This is the right side of a guide robot's removable chest; it joins the chest's front panels and holds them to the frame against a visitor's 100 N push. Ahead of the waist axis and above the counter, the chest's outer line runs through (283, 60), (278, 196), (254, 332), (135, 620) and (64, 620) mm; 1.5 mm panels cover this part's edge along it, with 2 mm inside bends at the first, fourth and fifth points, except for a removable lamp panel between the second and third, whose two M5 screws on this side sit 18 mm in from the cheek's outer face and 104 mm apart, evenly about the middle of that stretch. The frame offers M4 threads at (235, 76.5) and (47.5, 542.5), a 12 mm rod passes at (242, 119), and an earth lead ends here; two a year, indoors, painted.

Since the front panels lie over its edge, the cheek's outline is the chest's line moved in by 1.5 mm, with 2.5 mm corners that clear the panels' inside bends. It is 5052-H32 sheet, 1.5 mm like the panels, so both sides of each weld heat alike.

The lamp panel must come off, so it cannot be welded. Along it the cheek folds inward in a 28 mm flange that carries two M5 clinch nuts. Notches 2 mm wide at both ends let the fold form without tearing the sheet.

Behind, the cheek is only a band that runs up to the frame's post. Two 4.5 mm holes take the M4 screws, a 13 mm hole clears the rod by 0.5 mm all round, and a 4 mm hole takes a pressed earth stud. The laser cuts every hole in the flat, the nuts' too, before the flange is folded.

The part in CadQuery (millimetres):

```python
"""Right cheek. Drawn in the robot's y and z: x runs back from the waist axis (the robot's y, so all that lies ahead is negative),
y up from the counter (its z), and z inward from the cheek's outer face. Its flange carries the lamp panel."""

import math
import cadquery as cq

CLEAR = {2: 2.4, 3: 3.4, 4: 4.5, 5: 5.5, 6: 6.6, 8: 9}  # ISO 273 clearance holes
CLINCH_HOLE = {3: 4.2, 4: 5.4, 5: 6.4}
EDGE_BREAK = 0.3  # on the cut edges that a hand meets
BASE_T = 6
DRUM_H = 34
RING_H = 20
RING_RISE = 2
TUBE = 25
FLOOR_Z = BASE_T + DRUM_H + RING_H + RING_RISE
FLOOR_T = 2
FRAME_TOP = 555
SILL_Z = FLOOR_Z + FLOOR_T + TUBE / 2
RAIL_Z = FRAME_TOP - TUBE / 2
FRONT_POST_Y = -47.5
CHEEK_EARTH = (-235, 170)
CHEST_X = 200
CHEST_T = 1.5
CHEST_FOOT, CHEST_KNEE, CHEST_WAIST, CHEST_BROW, CHEST_BACK = (-283, 60), (-278, 196), (-254, 332), (-135, 620), (-64, 620)
CHEST_SCREWS = ((-235, SILL_Z), (FRONT_POST_Y, RAIL_Z))
LAMP_SCREWS = (364, 104)
REST_Y = -242
REST_Z = 119
REST_D = 12
Z = cq.Vector(0, 0, 1)


def shifted(line, by):
    """A line of corners moved to its right."""
    line = [cq.Vector(p) for p in line]
    rights = [(b - a).normalized().cross(Z) for a, b in zip(line, line[1:])]
    return [p + (m + n) * (by / (1 + m.dot(n))) for p, m, n in zip(line, rights[:1] + rights, rights + rights[-1:])]


def flange(a, b, t, r, height):
    """A flange folded up from the edge a to b of a blank that lies left of that edge."""
    along = (b - a).normalized()
    s = math.sqrt(0.5)
    return (
        cq.Workplane(cq.Plane(origin=b, xDir=along.cross(Z), normal=along * -1))
        .moveTo(0, 0)
        .threePointArc(((r + t) * s, (r + t) * (1 - s)), (r + t, r + t))
        .lineTo(r + t, height)
        .lineTo(r, height)
        .lineTo(r, r + t)
        .threePointArc((r * s, r + t - r * s), (0, t))
        .close()
        .extrude((b - a).Length)
    )


t, r = CHEST_T, 2
heel, foot, knee, waist, brow, back, nape = shifted([(-200, CHEST_FOOT[1]), CHEST_FOOT, CHEST_KNEE, CHEST_WAIST, CHEST_BROW, CHEST_BACK, (CHEST_BACK[0], 575)], CHEST_T)
up = (waist - knee).normalized()
inward = up.cross(Z)
low, high, relief = knee + up * 4, waist - up * 4, inward * (r + t + 1.5)
fold_low, fold_high = low + inward * (r + t), high + inward * (r + t)
post = FRONT_POST_Y + TUBE / 2

blank = [heel, foot, knee, low - up * 2, low - up * 2 + relief, low + relief, fold_low, fold_high, high + relief, high + up * 2 + relief,
         high + up * 2, waist, brow, back, nape, (post, FRAME_TOP), (post, FRAME_TOP - TUBE), (-120, 505), (-200, 310)]
rounded = [p + Z * (t / 2) for p in (foot, brow, back)]
cheek = (
    cq.Workplane("XY")
    .polyline(blank)
    .close()
    .pushPoints(CHEST_SCREWS)
    .circle(CLEAR[4] / 2)
    .pushPoints([(REST_Y, REST_Z)])
    .circle((REST_D + 1) / 2)
    .pushPoints([CHEEK_EARTH])
    .circle(4 / 2)
    .extrude(t)
    .edges("|Z")
    .filter(lambda e: any((e.Center() - p).Length < 0.01 for p in rounded))
    .fillet(2.5)
)
cheek = cheek.union(flange(fold_high, fold_low, t, r, 28))

# Clinch holes for the lamp panel
lamp_middle = (cq.Vector(CHEST_KNEE) + cq.Vector(CHEST_WAIST)) * 0.5 + inward * CHEST_T + Z * (CHEST_X - LAMP_SCREWS[0] / 2)
cheek = cheek.cut(
    cq.Workplane(cq.Plane(origin=lamp_middle, xDir=up, normal=inward))
    .pushPoints([(-LAMP_SCREWS[1] / 2, 0), (LAMP_SCREWS[1] / 2, 0)])
    .circle(CLINCH_HOLE[5] / 2)
    .extrude(t)
)


def on_fold(edge):
    """The lines where the bend meets the flat sheet."""
    return abs(edge.Length() - (high - low).Length) < 0.01 and edge.Center().z < r + t + 0.01


# The cut edges on both faces of the sheet, as the brush leaves them. Round holes stay square.
cheek = (
    cheek.edges()
    .filter(lambda e: abs(e.Length() - t) > 0.01 and not e.IsClosed() and not on_fold(e))
    .chamfer(EDGE_BREAK)
)

result = cheek
```
